A friction roller on a pool cleaner must swing, so that a spring can hold it against two tyres. Design the axle that carries it. Measure from the pivot's axis and the middle of its cradle.

The cradle is 17 mm long with an 11.3 mm bore, open at the top until a cap is screwed on; the cap reaches 15.7 mm forward. The roller's axis is parallel to the pivot, 26 mm forward at the same height. Its two bearings, 12 mm bore and 6 wide, sit 28 to 34 and 39.2 to 45.2 mm outward. An M8 screw with a washer retains the roller.

On the way out the axle passes a wall, 18.3 to 21.8 mm outward at the axle's height, through a slot 19 mm wide. The slot's floor, 11.4 mm below the roller's axis, stops the downward swing at 9 degrees. A spring of 8.2 mm inside diameter pushes up with 10 N, under the roller's axis and 7 mm outward. It all runs in sandy, chlorinated water; 100,000 a year.

The roller hangs well outboard of both spring and pivot, so its load tries to twist the axle in the cradle. One arm would pass that twist through a single root. I use a yoke with an arm on each side of the cradle, 0.6 mm clear of it at the pivot, joined by a ribbed plate in front of the cap. As drawn, the yoke can rub on the wall. Its outer end lies 17.7 mm outward, which leaves 0.6 mm at the axle's height but only 0.4 mm at the bottom of the pivot's 14 mm collar, as the wall leans in by 1.5 degrees; and the axle can slide 0.6 mm outward before the cradle stops it. The yoke's outer end must move in by 1 mm, to 16.7 mm, with the neck longer by as much; 0.8 mm then remains when the axle has slid out.

It is moulded in acetal, which turns in a plastic cradle without grease. The arms are 4 mm plates with 2.4 × 10 mm ribs, stiffer than plain bars and free of thick sections. Journal and pivot are cored for the same reason, and the mould splits along both.

The pivot is 11 mm thick, for 0.3 mm of play that sand can wash through. The neck in the wall's slot is 14.6 mm: it forms the inner bearing's shoulder, and meets the slot's floor after 4.1 mm, which is the 9 degrees. A short tapered peg under the plate centres the spring. The M8 thread is cut after moulding and leaves 2 mm of wall in the journal.

The model, in CadQuery:

```python
"""Swing axle.

z runs outward along the axis of the roller (the idler), x is forward and y up. The pivot's axis lies at x = -26, and the middle of its cradle at z = -53.
"""

import math
import cadquery as cq

DRAFT = 1
CORE_DRAFT = 0.6
SEAT_PLAY = 0.02  # the plastic bearings push in by hand and give with their moulded seats; shoulders hold them
WHEEL_Y = 102
HUB_END = -25
WHEEL_BEARING = (12, 24, 6)  # size 6901
JOURNAL_END = -7.5  # the wheel screw tightens on the journal and leaves the bearings free
WHEEL_SCREW_D = 8
TAP_DRILL_M8 = 6.8
TAP_DRILL_DEPTH = 25
TAP_DEPTH = 22.5
SWING_ARM = 26
ARM_T = 4
ARM_RIB = (2.4, 10)
PIVOT_D = 11
PIVOT_BORE = 6.6
CRADLE_Y = -49
CRADLE_L = 17
SPRING_D = 10
SPRING_WIRE = 0.9
SPRING_Y = -56
NECK_OF_AXLE_D = 14.6
BLOCK_FACE = -34.4


def tan(degrees):
    return math.tan(math.radians(degrees))


def turned(outline, x=0):
    """Revolves an outline of (radius, z) about the upright z axis at x."""
    return cq.Workplane("XZ", origin=(x, 0, 0)).polyline(outline).close().revolve(360, (0, 0, 0), (0, 1, 0))


def rod(d, start, end, draft):
    """A round of diameter d at start that narrows by its draft toward end."""
    run = cq.Vector(*end) - cq.Vector(*start)
    return cq.Solid.makeCone(d / 2, d / 2 - run.Length * tan(draft), run.Length, cq.Vector(*start), run)


def pad(length, width, spot, height):
    """A drafted block or rib, of full size at y = 0, that rises by its height to both sides."""
    return cq.Workplane("XZ").moveTo(*spot).rect(length, width).extrude(height, both=True, taper=DRAFT)


def journal(end, bore_end):
    """The cored stub that carries two wheel bearings."""
    r, neck = (WHEEL_BEARING[0] - SEAT_PLAY) / 2, NECK_OF_AXLE_D / 2
    stub = turned([(0, JOURNAL_END), (r - 0.5, JOURNAL_END), (r, JOURNAL_END - 0.5), (r, HUB_END), (neck, HUB_END), (neck, end), (0, end)])
    return stub.cut(rod(TAP_DRILL_M8 - 0.1, (0, 0, JOURNAL_END), (0, 0, bore_end), CORE_DRAFT))


def tapped_axle(moulding):
    """Its journal is tapped for the wheel screw, which touches nothing that turns."""
    part = moulding
    for d, depth in ((TAP_DRILL_M8, TAP_DRILL_DEPTH), (WHEEL_SCREW_D, TAP_DEPTH)):
        part = part.cut(cq.Workplane("XY", origin=(0, 0, JOURNAL_END)).circle(d / 2).extrude(-depth))
    return part


PIVOT_ENDS = (-WHEEL_Y - CRADLE_Y + CRADLE_L / 2 + 0.6, -WHEEL_Y - CRADLE_Y - CRADLE_L / 2 - 0.6)
SPRING_SEAT = -WHEEL_Y - SPRING_Y


def swing_axle_moulding():
    """The idler's journal on a ribbed yoke, with an arm on each side of the cradle. y is up."""
    outside = BLOCK_FACE - 0.9
    near, far = PIVOT_ENDS
    inside, r, bar = far - 5.5, PIVOT_D / 2, SPRING_D / 2 + 0.7 + ARM_RIB[0]
    rib_t, rib_h = ARM_RIB
    middle = (outside + inside) / 2

    part = pad(2 * bar - 2, outside - inside - 2, (0, middle), ARM_T / 2)
    for z0, z1, rib_z in ((outside - 0.5, near + 0.5, outside - 2), (far - 0.5, inside + 0.5, inside + 2)):
        part = part.union(pad(SWING_ARM, z0 - z1, (-SWING_ARM / 2, (z0 + z1) / 2), ARM_T / 2))
        part = part.union(pad(SWING_ARM + bar - 5, rib_t, ((bar - 5 - SWING_ARM) / 2 + 4.5, rib_z), rib_h / 2))
    for side in (-1, 1):
        part = part.union(pad(rib_t, outside - inside - 0.4, (side * (bar - rib_t / 2), middle), rib_h / 2 + 0.4))

    pivot = turned(
        [(0, outside), (r + 1.5, outside), (r + 1.5, near), (r, near), (r, far), (r + 1.5, far), (r + 1.5, inside), (0, inside)],
        -SWING_ARM,
    )
    spring_spigot = rod(SPRING_D - 2 * SPRING_WIRE - 0.6, (0, -ARM_T / 2, SPRING_SEAT), (0, -ARM_T / 2 - 3, SPRING_SEAT), 5)
    spring_hole = cq.Workplane("XZ", origin=(0, ARM_T / 2, SPRING_SEAT)).circle(3.6 / 2).extrude(ARM_T + 3)
    return (
        part.union(journal(outside - 3, outside + 1))
        .union(pivot)
        .cut(rod(PIVOT_BORE, (-SWING_ARM, 0, inside), (-SWING_ARM, 0, outside), CORE_DRAFT))
        .union(cq.Workplane(obj=spring_spigot))
        .cut(spring_hole)
    )


result = tapped_axle(swing_axle_moulding())
```
